- Carries a shin cuff and lets it be set sideways on an exoskeleton's leg. Two a year.
- Datum: the axis of a fixed 6 mm steel rod, running across the leg; y toward the leg, z up.
- The rod crosses a slot in a bar. The slot is 80 mm long and 21 mm high with round ends; the bar lies between y −7 and +7.
- Sideways travel: at least 35 mm.
- A locking sleeve on the rod, Ø14 × 23.6 mm, must move with this part and stay reachable from the front.
- Cuff: flat front on the plane y 22, wall 3 mm, held by M4 × 10 countersunk screws from the leg's side, at z ±28.
- Push of the shin toward the front: about 300 N.

The cuff sits behind the bar and the rod lies inside it, so two lugs reach forward through the slot from a plate behind.

The lugs are 17 mm high with 2 mm corners. In a 21 mm slot with round ends that gives 36 mm of travel. They stand 24 mm apart, which catches the sleeve with 0.4 mm of play and leaves it open to the front. Their holes are 6.1 mm, to slide on the rod.

The plate is 38 × 74 mm with round ends, so the cuff is backed over its height. It is 5 mm thick. Each cuff screw carries 150 N about 20 mm beyond the lugs, which makes 18 MPa. The screws reach 7 mm past the cuff's wall, so two bosses thicken the plate to 9 mm there.

It is milled from a 7075 block; the rod's hole is drilled through both lugs in a jig.

The model, in FreeCAD:

```python
"""Shin slider. The rod's axis, the brief's datum, lies at y = -91, z = 0 here."""

import FreeCAD as App
import Part
from FreeCAD import Vector

LEFT, RIGHT = 1, -1
SIDES = (LEFT, RIGHT)
CUFF_FRONT = -69
BAR_Y = (-98, -84)
BAR_MID = sum(BAR_Y) / 2
SHIN_ROD_D = 6
SLIDER = (38, 74)
SLIDER_T = 5
SLIDER_LUG = 7
SLIDER_SCREW_Z = 28

SLIDER_SCREWS = [(0, -SLIDER_SCREW_Z), (0, SLIDER_SCREW_Z)]

face = CUFF_FRONT - SLIDER_T

r = SLIDER[0] / 2
top = SLIDER[1] / 2
z = top - r
slot = Part.Wire([
    Part.LineSegment(Vector(r, CUFF_FRONT, -z), Vector(r, CUFF_FRONT, z)).toShape(),
    Part.Arc(Vector(r, CUFF_FRONT, z), Vector(0, CUFF_FRONT, top), Vector(-r, CUFF_FRONT, z)).toShape(),
    Part.LineSegment(Vector(-r, CUFF_FRONT, z), Vector(-r, CUFF_FRONT, -z)).toShape(),
    Part.Arc(Vector(-r, CUFF_FRONT, -z), Vector(0, CUFF_FRONT, -top), Vector(r, CUFF_FRONT, -z)).toShape(),
])
slider = Part.Face(slot).extrude(Vector(0, -SLIDER_T, 0))

added = []
for s in SIDES:
    x = min(s * (SLIDER[0] / 2 - SLIDER_LUG), s * SLIDER[0] / 2)
    lug = Part.makeBox(SLIDER_LUG, face - BAR_Y[0], 17, Vector(x, BAR_Y[0], -8.5))
    added.append(lug.makeFillet(2, [e for e in lug.Edges if e.BoundBox.YLength > 1]))

holes = [Part.makeCylinder((SHIN_ROD_D + 0.1) / 2, SLIDER[0], Vector(-SLIDER[0] / 2, BAR_MID, 0), Vector(1, 0, 0))]
for u, v in SLIDER_SCREWS:
    start = Vector(u, face - 4, v)
    added.append(Part.makeCylinder(8, 4, start, Vector(0, 1, 0)))
    holes.append(Part.makeCylinder(4 / 2, SLIDER_T + 4, start, Vector(0, 1, 0)))

slider = slider.multiFuse(added).removeSplitter()
slider = slider.cut(holes)

result = slider
Part.show(result)
```
